The suction motor of a scrubber sits in a pocket at the back of its plastic dirty-water tank. This part holds it there. Datum: the pocket's front wall, the motor's upright axis, and the height of the tank's threads.

- Tank: two M6 inserts in the front wall at ±64 mm. Moulding shrinkage scatters by 1%.
- Motor: 2.7 kg, axis 80 mm behind the wall, on three rubber buffers with M6 threads underneath. They stand on a 58 mm radius, one straight to the rear, with their feet 50 mm up. The body, 88 mm across, hangs through to 25 mm below the datum.
- Pocket cover: inner face 165 mm behind, two M5 screws at ±45 mm, 32 mm up.
- The pocket's nearer side wall is 88 mm from the axis.
- Damp air, vibration. 400 a year.

Motor, tank and cover want three faces at right angles, which one folded strip gives. I use 3 mm S235, laser-cut, bent twice and powder-coated, 156 mm wide so that it clears the pocket's side by 10 mm.

The level shelf lies under the buffers, with three 6.6 mm holes and a 94 mm opening. The motor has 3 mm all round to move on its rubber. In front a leg 66 mm deep folds down against the tank wall. Its two holes are slots, 9 x 6.6 mm, because 1% of 128 mm is 1.3 mm of scatter. At the rear a shorter lip folds down and carries the cover, with weld nuts behind its two holes. These are 7 mm, because an M5 weld nut to DIN 929 centres on a 7 mm collar: the usual 5.5 mm would pass the screw, but is 1.5 mm too small for the nut.

The shelf is a cantilever. At three times its weight the motor pulls with 80 N, 80 mm from the wall: 6.4 N m on a bend of 156 x 3 mm is 27 MPa. So it needs no ribs, and two screws hold motor and cradle to the tank.

The part in build123d (millimetres):

```python
"""Motor cradle.

x runs to the left, y to the rear and z up, from the machine's origin on the floor. The brief's datum lies at
y = 960 (the pocket's front wall), x = -62 and y = 1040 (the motor's axis) and z = 420 (the tank's threads).
"""

import math
from build123d import *

CUT = Mode.SUBTRACT
SIDES = (1, -1)  # left, right
CLEARANCE = {3: 3.4, 4: 4.5, 5: 5.5, 6: 6.6, 8: 9, 10: 11, 12: 13.5}  # ISO 273 holes
POCKET_FRONT = 960
AIR_X = -62
AIR_Y = 1040
CRADLE_SCREWS = (-126, 2)
CRADLE_SCREW_Z = 420
CRADLE_SLOT = (9, CLEARANCE[6])
SKIN = 3
FAN_Z = 490
BUFFER_R = 58
BUFFER_H = 20
CRADLE_X = (-140, 16)
CRADLE_REAR = 1125
COVER_SCREW_Z = 452
COVER_NUT_HOLE = 7  # for the collar of an M5 weld nut, DIN 929


def sin(degrees):
    return math.sin(math.radians(degrees))


def cos(degrees):
    return math.cos(math.radians(degrees))


def outline(corners, inset=0):
    """A face through corners (u, v) or (u, v, radius), with all its edges moved inward by inset."""
    points = [Vector(c[0], c[1]) for c in corners]
    turn = math.copysign(1, sum(a.cross(b).Z for a, b in zip(points, points[1:] + points[:1])))
    runs = []
    for i, corner in enumerate(corners):
        into, onward = (points[i] - points[i - 1]).normalized(), (points[(i + 1) % len(points)] - points[i]).normalized()
        bend = math.atan2(into.cross(onward).Z, into.dot(onward))
        inward = Vector(-into.Y - onward.Y, into.X + onward.X).normalized()
        tip = points[i] + inward * (turn * inset / math.cos(bend / 2))
        radius = (corner[2] if len(corner) > 2 else 0) and max(corner[2] - inset * math.copysign(1, bend * turn), 0)
        leg = radius * math.tan(abs(bend) / 2)
        crown = tip + inward * math.copysign(radius / math.cos(bend / 2) - radius, bend)
        runs.append((tip - into * leg, crown, tip + onward * leg) if radius else (tip,))
    edges = []
    for run, following in zip(runs, runs[1:] + runs[:1]):
        if len(run) == 3:
            edges.append(Edge.make_three_point_arc(*run))
        if (run[-1] - following[0]).length > 1e-6:
            edges.append(Edge.make_line(run[-1], following[0]))
    face = Face(Wire(edges))
    return face if face.normal_at().Z > 0 else -face


def prism(corners, plane, start, end, inset=0):
    """The outline extruded along the plane's normal from start to end."""
    with BuildPart(mode=Mode.PRIVATE) as bar:
        with BuildSketch(plane.offset(start)):
            add(outline(corners, inset))
        extrude(amount=end - start)
    return bar.part


def facing(point, normal):
    """The place of a screw, or of a hole, in a face that looks along normal."""
    return Location(Plane(point, z_dir=normal))


def sink(holes):
    """Cuts holes, each a place, a diameter and a depth, into the piece that is being built."""
    add([at * Solid.make_cylinder(d / 2, depth, Plane.XY.offset(-depth)) for at, d, depth in holes], mode=CUT)


def folded(path, thickness):
    """The section of a bent sheet whose metal lies to the left of path; bends have the radius of a corner, or of one thickness, inside."""
    points, near, far = [Vector(p[0], p[1]) for p in path], [], []
    runs = [(b - a).normalized() for a, b in zip(points, points[1:])]
    for corner, point, into, onward in zip(path, points, runs[:1] + runs, runs + runs[-1:]):
        bend = math.atan2(into.cross(onward).Z, into.dot(onward))
        other = point + Vector(-into.Y - onward.Y, into.X + onward.X).normalized() * (thickness / math.cos(bend / 2))
        inside = corner[2] if len(corner) > 2 else thickness
        radii = (0, 0) if abs(bend) < 1e-6 else (inside + thickness, inside) if bend > 0 else (inside, inside + thickness)
        near.append((point.X, point.Y, radii[0]))
        far.append((other.X, other.Y, radii[1]))
    return near + far[::-1]


BACKWARD = (0, 1, 0)
BUFFERS = [(BUFFER_R * cos(angle), BUFFER_R * sin(angle)) for angle in (90, 210, 330)]
SHELF_Z = FAN_Z - BUFFER_H
COVER_SCREWS = [facing((AIR_X + side * 45, CRADLE_REAR, COVER_SCREW_Z), BACKWARD) for side in SIDES]

path = [(CRADLE_REAR, COVER_SCREW_Z - 14), (CRADLE_REAR, SHELF_Z), (POCKET_FRONT, SHELF_Z), (POCKET_FRONT, CRADLE_SCREW_Z - 16)]
with BuildPart() as cradle:
    add(prism(folded(path, SKIN), Plane.YZ, *CRADLE_X))
    shelf = Pos(AIR_X, AIR_Y, SHELF_Z)
    sink([(shelf, 94, SKIN), *[(shelf * Pos(*at), CLEARANCE[6], SKIN) for at in BUFFERS]])
    sink([(at, COVER_NUT_HOLE, SKIN) for at in COVER_SCREWS])
    with BuildSketch(Plane.XZ.offset(-POCKET_FRONT)):
        with Locations(*[(x, CRADLE_SCREW_Z) for x in CRADLE_SCREWS]):
            SlotOverall(*CRADLE_SLOT)
    extrude(amount=-SKIN, mode=CUT)

result = cradle.part
```
